Everything on a steerable drive wheel hangs from this plate. Origin at the steering axis on the underside; x along the axle.

On top sits a bearing ring, 128 to 178 diameter: eight M8x25 screws on 150, 9 mm of them reaching the plate, and two 6 mm dowels at radius 75, 22.5° and 157.5°. Underneath, a gear housing has M10 threads at (-66, ±69) and (-22, ±69) and 8 mm dowels at (-44, ±69). At (110.2, -126.8) a sensor has a 50 pilot and four M5 threads on 68; at (110.2, 126.8) a steering drive has a 74 pilot and four M5 screws from below on 86. Also: 10 mm stop pins at radius 122, ±7.4°; limit switches at (148, ±63); a box with M5 threads at (-42, 124) and (-18, 124); below, cable clips and, on three M4 screws, a guard that keeps the cables off the tyre.

The bearing's outer ring, toothed to 276 diameter, turns 6 mm above the plate. A limit target under it, at radius 104 to 146, passes 1 mm above the plate. Cables need 90 mm clear. Stay within radius 240. Load 15 kN, side force 3 kN. 600 a year.

A flat plate does the job, so it is laser cut from 15 mm S355 and milled on both faces to 12, as rolled plate is not flat enough for the bearing ring. Its bores, threads, countersinks and dowel holes are machined afterwards. Tapped through, 12 mm gives the M8 screws room for their 9 mm of thread.

The outline is straight lines and arcs round a 153 mm radius, with a lobe of 48 mm radius round the sensor and the steering drive. The lobes reach 216 mm from the axis.

Bearing ring and limit target pass over most of the screws that hold housing, sensor and box, so those are countersunk flush. The steering drive's M5 holes are tapped instead, because its screws come from below.

One housing dowel has a round hole and the other a slot pointing at it, so small errors in spacing don't stop assembly. The 110 mm bore has a 1.5 mm chamfer underneath, where the cables bend. Clip and guard threads are blind, 8 mm deep, and leave the top face whole.

CAD program (build123d, mm):

```python
"""Main plate."""

import math
from build123d import *

TIGHT = 0.02  # off a hole's diameter round a pressed dowel, N7
DOWEL_PLAY, DOWEL_TRAVEL = 0.04, 1  # across and along the slot that takes the second dowel of a pair
LEAD = 0.5  # lead-in chamfer
PITCH = {3: 0.5, 4: 0.7, 5: 0.8, 6: 1, 8: 1.25, 10: 1.5}
CORE = {3: 2.5, 4: 3.3, 5: 4.2, 6: 5, 8: 6.8, 10: 8.5}
CLEAR = {3: 3.4, 4: 4.5, 5: 5.5, 6: 6.6, 8: 9, 10: 11}
SINK = 2.24  # head of an ISO 10642 screw, in diameters
PLATE_T = 12
STEER_M = 3
RING_TEETH = 90
PINION_TEETH = 22
STEER_LIMIT = 140
STEER_STOP = 145
RING_BOLTS = 8
INNER_PCD = 150
INNER_M = 8
RING_DOWEL, RING_DOWEL_AT = 6, (22.5, 157.5)
SWITCH_R, SWITCH_AT = 160.5, 23
LEVER_HINGE = (-8.2, 11.5)
LEVER_L = 25
TARGET_R = (104, 146)
TARGET_RAMP = 3
ROLLER_AT = SWITCH_AT - math.degrees(math.atan((LEVER_L - LEVER_HINGE[1]) / TARGET_R[1]))
TARGET_HALF = 180 - STEER_LIMIT - ROLLER_AT + TARGET_RAMP
STOP_D, STOP_R = 10, 122
STOP_AT = 180 - STEER_STOP - TARGET_HALF - math.degrees(math.asin(STOP_D / 2 / STOP_R))
PLATE_R, PLATE_BORE, LOBE_R, LOBE_AT = 153, 110, 48, 49
PLATE_CORNER, PLATE_CORNER_R = (144, 62), 20
PLATE_THREAD = 8  # blind threads in its underside
STEER_CENTRES = STEER_M * (RING_TEETH + PINION_TEETH) / 2
LOBE_BORE = 50
LOBE_PCD = 68
DRIVE_BORE = 74
DRIVE_PCD = 86
PAD_Y, PAD_SCREW_X, PAD_DOWEL_X, PAD_DOWEL = 69, (-66, -22), -44, 8  # plate to gear housing
SWITCH_HOLE = (5.15, -11.1)
CLAMP_ARM = 10
CLAMPS = [(52, 98, 0), (159, 12, 180), (68, 68, -90)]  # place of a switch's lead, and the way to its screw
BORE_EDGE = 1.5
GUARD_SCREWS = [(62, -14), (-1, -66), (-34, -49)]
SADDLE_AT = (66, -76, -90)  # a rubber-lined P-clip: its place, and the way to its screw
SADDLE_HX = 16.0  # from the bundle's axis to the screw
BOX_X = -30
BOX_Y = 108
BOX_SCREWS = [(-12, 16), (12, 16)]  # x and z on the wall that lies against the plate
BELOW = (Align.CENTER, Align.CENTER, Align.MAX)


def polar(r, angle):
    return r * math.cos(math.radians(angle)), r * math.sin(math.radians(angle))


def bolt_circle(pcd, count, start=0):
    return [polar(pcd / 2, start + k * 360 / count) for k in range(count)]


def facing_up(z):
    return Plane.XY.offset(z)


def facing_down(z, points):
    return [Location((x, y, z), (180, 0, 0)) for x, y in points]


def hole(d, depth, lead=0):
    Cylinder(d / 2, depth, align=BELOW, mode=Mode.SUBTRACT)
    if lead:
        Cone(d / 2, d / 2 + lead, lead, align=BELOW, mode=Mode.SUBTRACT)


def drill_depth(m, thread):
    return thread + math.ceil(2.5 * PITCH[m])


def blind_thread(m, thread):
    hole(m, thread)
    hole(CORE[m], drill_depth(m, thread))


def countersunk(m, through):
    hole(CLEAR[m], through, lead=(SINK * m - CLEAR[m]) / 2)


def dowel_slot(d, dowels):
    """Sketch of the slot round the second of two dowels. It points at the first, which locates in a round hole."""
    way = Vector(dowels[1]) - Vector(dowels[0])
    with BuildSketch() as slot:
        with Locations(dowels[1]):
            SlotCenterToCenter(DOWEL_TRAVEL, d + DOWEL_PLAY, rotation=math.degrees(math.atan2(way.Y, way.X)))
    return slot.sketch


RING_SCREWS = bolt_circle(INNER_PCD, RING_BOLTS)
RING_DOWELS = [polar(INNER_PCD / 2, a) for a in RING_DOWEL_AT]
LOBES = [polar(STEER_CENTRES, side * LOBE_AT) for side in (-1, 1)]  # angle sensor, steering drive
LOBE_SCREWS = [(LOBES[0][0] + u, LOBES[0][1] + v) for u, v in bolt_circle(LOBE_PCD, 4)]  # all four heads lift out past the ring's teeth
DRIVE_HOLES = bolt_circle(DRIVE_PCD, 4, 45)
DRIVE_SCREWS = [(LOBES[1][0] + u, LOBES[1][1] + v) for u, v in DRIVE_HOLES]
BOX_HOLES = [(BOX_X + x, BOX_Y + z) for x, z in BOX_SCREWS]
PAD_SCREWS = [(x, side * PAD_Y) for x in PAD_SCREW_X for side in (-1, 1)]
PAD_DOWELS = [(PAD_DOWEL_X, side * PAD_Y) for side in (-1, 1)]
STOPS = [polar(STOP_R, side * STOP_AT) for side in (-1, 1)]
CLAMP_SCREWS = [(x + polar(CLAMP_ARM, a)[0], y + polar(CLAMP_ARM, a)[1]) for x, y, a in CLAMPS]
SADDLE_SCREW = tuple(a + b for a, b in zip(SADDLE_AT, polar(SADDLE_HX, SADDLE_AT[2])))


def by_switch(side, u, v):
    """A point u outward and v toward the lobe from the middle of a limit switch."""
    x, y = (a + b for a, b in zip(polar(SWITCH_R + u, SWITCH_AT), polar(v, SWITCH_AT + 90)))
    return x, side * y


SWITCH_HOLES = [(k * SWITCH_HOLE[0], k * SWITCH_HOLE[1]) for k in (-1, 1)]
SWITCH_SCREWS = [by_switch(side, *at) for side in (-1, 1) for at in SWITCH_HOLES]


def belt_round(circles):
    """Outline of straight lines and arcs round circles (centre, radius), listed anticlockwise."""
    ways = [math.degrees(math.atan2(b[1] - a[1], b[0] - a[0]) - math.acos((r - s) / math.dist(a, b))) for (a, r), (b, s) in zip(circles, circles[1:] + circles[:1])]
    on = lambda k, angle: Vector(circles[k % len(circles)][0]) + Vector(polar(circles[k % len(circles)][1], angle))
    with BuildSketch() as outline:
        with BuildLine():
            for k, way in enumerate(ways):
                ThreePointArc(on(k, ways[k - 1]), on(k, ways[k - 1] + (way - ways[k - 1]) % 360 / 2), on(k, way))
                Line(on(k, way), on(k + 1, way))
        make_face()
    return outline.sketch


def plate_outline():
    corners = [((PLATE_CORNER[0], side * PLATE_CORNER[1]), PLATE_CORNER_R) for side in (-1, 1)]
    return belt_round([((0, 0), PLATE_R), (LOBES[0], LOBE_R), *corners, (LOBES[1], LOBE_R)])


with BuildPart() as plate:
    extrude(plate_outline(), PLATE_T)
    with Locations(facing_up(PLATE_T)):
        with Locations(*RING_SCREWS):
            hole(INNER_M, PLATE_T)
        with Locations(*LOBE_SCREWS, *BOX_HOLES):
            countersunk(5, PLATE_T)
        with Locations(*PAD_SCREWS):
            countersunk(10, PLATE_T)
        for d, places in ((PAD_DOWEL, PAD_DOWELS[:1]), (RING_DOWEL - TIGHT, RING_DOWELS), (STOP_D - TIGHT, STOPS), (3, SWITCH_SCREWS), (5, DRIVE_SCREWS)):
            with Locations(*places):
                hole(d, PLATE_T)
    extrude(dowel_slot(PAD_DOWEL, PAD_DOWELS), PLATE_T, mode=Mode.SUBTRACT)
    for lobe, d in zip(LOBES, (LOBE_BORE, DRIVE_BORE)):
        with Locations(*facing_down(0, [lobe])):
            hole(d, PLATE_T, LEAD)
    with Locations(*facing_down(0, [(0, 0)])):
        hole(PLATE_BORE, PLATE_T, BORE_EDGE)
    for m, places in ((4, CLAMP_SCREWS + GUARD_SCREWS), (5, [SADDLE_SCREW])):
        with Locations(*facing_down(0, places)):
            blind_thread(m, PLATE_THREAD)

result = plate.part
```
